The drone lands upright on four rubber feet. This part carries the front two and brings their load into the body, just under a plywood frame at y 135 to 138.

Datum: ground amid the four lift rotors, in the body's plane of symmetry; x right, y forward, z up, in mm. The feet are 15 in diameter and 15 high, with M4 studs that screw into inserts 5 in diameter and 6 long. They stand at x ±120, with their upper faces at z 15. The belly above is a smooth curve through about (0, 11), (31, 15), (60, 35) and (69, 52), the same on both sides. It is a 1 mm plastic shell.

The feet give 8 mm. In the worst landing each then pushes up with about 300 N, and the shell itself must not be what strikes the ground. Expect mud, wet grass and -10 °C. 300 a year are needed.

Each foot stands some 50 mm outside the flank, so 300 N would bend a plain arm hard. I make each arm a triangle: a level lower member and an upper one that rises inward at 29° to the flank.

The members' centre lines meet at x 132, 12 mm outside the foot's centre, so the upper member is bent as well as pressed. At best the lower one pulls with 382 N, or 13 MPa over 12 x 2.5 mm. The upper one then bends by 300 x 48.2 - 382 x 32.9 = 1890 N mm at the flank and by 382 x 9.7 - 300 x 6 = 1910 N mm at the foot; any other pull makes one of the two worse. Over 12 x 7.9² / 6 = 125 mm³ that is 15 MPa, and the thrust of 382 cos 29° + 300 sin 29° = 480 N adds 5 MPa.

Sintered PA12 takes about 45 MPa. That is why the upper member is 7.9 mm thick: at 3.9 mm the same sum gives 85 MPa in the worst landing, and the member is too weak by nearly half. At 7.9 mm it sees about 20 MPa, though a drop test in the cold should confirm it.

A strap 2.2 to 2.4 mm thick follows the belly between the arms. It gives the glue a long seat under the frame, and it is the lowest point of the body: when the feet have given their 8 mm, the strap touches down and not the shell.

Above each foot the arm is solid, with a blind 5 mm hole for the insert. The belly's curve and the open triangles print in one piece without a mould, which suits 300 a year.

The part in CadQuery (millimetres):

```python
"""Front skid."""

import math
import cadquery as cq

PLY = 3
POD = [(-228, 34, 61, 129, 95, 2, 2, 0), (-190, 42, 43, 138, 95, 2.5, 2.1, 0), (-130, 54, 23, 145, 98, 4, 2.4, 0), (-40, 68, 11, 151, 104, 3.8, 2.8, 0),
       (80, 77, 10, 153, 108, 3.1, 2.8, 0), (200, 80, 12, 157, 111, 2.6, 2.6, 0.06), (290, 75, 19, 156, 107, 2.3, 2.3, 0.18), (355, 59, 30, 148, 97, 2.1, 2.1, 0.22),
       (400, 39, 43, 129, 86, 2, 2, 0.22), (426, 21, 57, 104, 78, 2, 2, 0.18), (436, 9, 66, 86, 75, 2, 2, 0.1), (438, 3, 71, 78, 74.5, 2, 2, 0)]
POD_DRAFT = 0.035  # slope each side of the seam
FRAMES_Y = (295, 80, -56)  # rear faces of the nose, front and rear frames
BATTERY = (90, 150, 70)
PAD_ROOM = 7
BATTERY_Y = FRAMES_Y[0] - PAD_ROOM - BATTERY[1] / 2
FLOOR_Y = BATTERY_Y - BATTERY[1] / 2 - PLY
SKIDS_Y, FEET_X = (FLOOR_Y + PLY / 2, -100), (120, 48)  # front and rear: the wide pair gives the track, the rear pair stays under the belly
SKID_W, SKID_STRUT, FOOT_D, FOOT_H = 12, 9, 15, 15  # the strut is measured upright: 7.9 mm thick across its slope


def between(rows, at):
    """The row at a place between two stations."""
    k = min(max(sum(r[0] <= at for r in rows), 1), len(rows) - 1)
    a, b = rows[k - 1], rows[k]
    return tuple(u + (v - u) * (at - a[0]) / (b[0] - a[0]) for u, v in zip(a, b))


def smooth(rows, count):
    """Rows at even steps along curves that pass through the given rows and never overshoot them."""
    steps = [math.hypot(b[0] - a[0], 4 * (b[1] - a[1])) for a, b in zip(rows, rows[1:])]
    rates = [[(v - u) / h for u, v in zip(a, b)] for a, b, h in zip(rows, rows[1:], steps)]
    slopes = [rates[0], *([2 * p * q / (p + q) if p * q > 0 else 0 for p, q in zip(a, b)] for a, b in zip(rates, rates[1:])), rates[-1]]
    starts, out = [sum(steps[:k]) for k in range(len(steps) + 1)], []
    for i in range(count):
        s = i * starts[-1] / (count - 1)
        k = min(sum(start <= s for start in starts), len(steps)) - 1
        h, t = steps[k], (s - starts[k]) / steps[k]
        out.append([(1 + 2 * t) * (1 - t) ** 2 * a + t * (1 - t) ** 2 * h * p + t * t * (3 - 2 * t) * b + t * t * (t - 1) * h * q
                    for a, b, p, q in zip(rows[k], rows[k + 1], slopes[k], slopes[k + 1])])
    return out


def pod_section(y, half, bottom, top, mid, full_top, full_bottom, lean):
    """Four quarter superellipses. They lean in from the chine, and have draft from the seams along spine and keel."""
    edges, step = [], math.pi / 16
    for high, power in ((top - mid, full_top), (bottom - mid, full_bottom)):
        inward, down, shares = lean * abs(high), math.copysign(POD_DRAFT * half, high), []
        for k in range(9):
            c, s = abs(math.cos(k * step)), math.sin(k * step)
            reach = (c**power + s**power) ** (-1 / power)
            shares.append((c * reach, s * reach))
        for side in (1, -1):
            points = [cq.Vector(side * (half - inward * v) * u, y, mid + (high - down * u) * v) for u, v in shares]
            ways = [cq.Vector(-side * inward, 0, high - down) * step, cq.Vector(-side * (half - inward), 0, down) * step]
            edges.append(cq.Edge.makeSpline(points, tangents=ways, parameters=list(range(9)), scale=False))
    return cq.Wire.assembleEdges(edges)


def pod_body(inset):
    """The pod without its scoops, inset from the outside. It runs a little past the open tail."""
    rows = smooth([between(POD, POD[0][0] - 8), *POD[1:]], 30)
    inner = []
    for k, r in enumerate(rows):
        a, b = rows[max(k - 1, 0)], rows[min(k + 1, len(rows) - 1)]
        slopes = [math.atan2(b[i] - a[i], b[0] - a[0]) for i in (1, 2, 3)]
        shift = inset * math.sin(slopes[0])
        less = [(inset - abs(shift * math.sin(s))) / math.cos(s) if k < len(rows) - 1 else 0.4 for s in slopes]
        inner.append([r[0] + shift, r[1] - less[0], r[2] + less[1], r[3] - less[2], *r[4:]])
    return cq.Workplane(obj=cq.Solid.makeLoft([pod_section(*r) for r in inner]))


y = SKIDS_Y[0]
feet_x = FEET_X[0]

end, pad, slope = feet_x + FOOT_D / 2, FOOT_H + 8, 0.55


def gable(x, bottom, inside, wide):
    """A gabled plate across the pod."""
    eaves, ridge = pad + (end - x) * slope - inside, pad + end * slope - inside
    return (
        cq.Workplane("XZ", origin=(0, y, 0))
        .polyline([(-x, bottom), (x, bottom), (x, eaves), (0, ridge), (-x, eaves)])
        .close()
        .extrude(wide / 2, both=True)
    )


opening = gable(feet_x - 6, FOOT_H + 2.5, SKID_STRUT, SKID_W + 2).cut(pod_body(-2.3))
saddle = (
    cq.Workplane("XY", origin=(0, y, 0))
    .box(2 * feet_x, SKID_W, FOOT_H + 2, centered=(True, True, False))
    .intersect(pod_body(-2.5))
)
rods = (
    cq.Workplane("XY", origin=(0, y, 0))
    .pushPoints([(feet_x, 0), (-feet_x, 0)])
    .circle(5 / 2)
    .extrude(pad - 1)
)
arms = (
    gable(end, FOOT_H, 0, SKID_W)
    .cut(opening)
    .union(saddle)
    .cut(pod_body(-0.1))
    .cut(rods)
)

result = arms
```
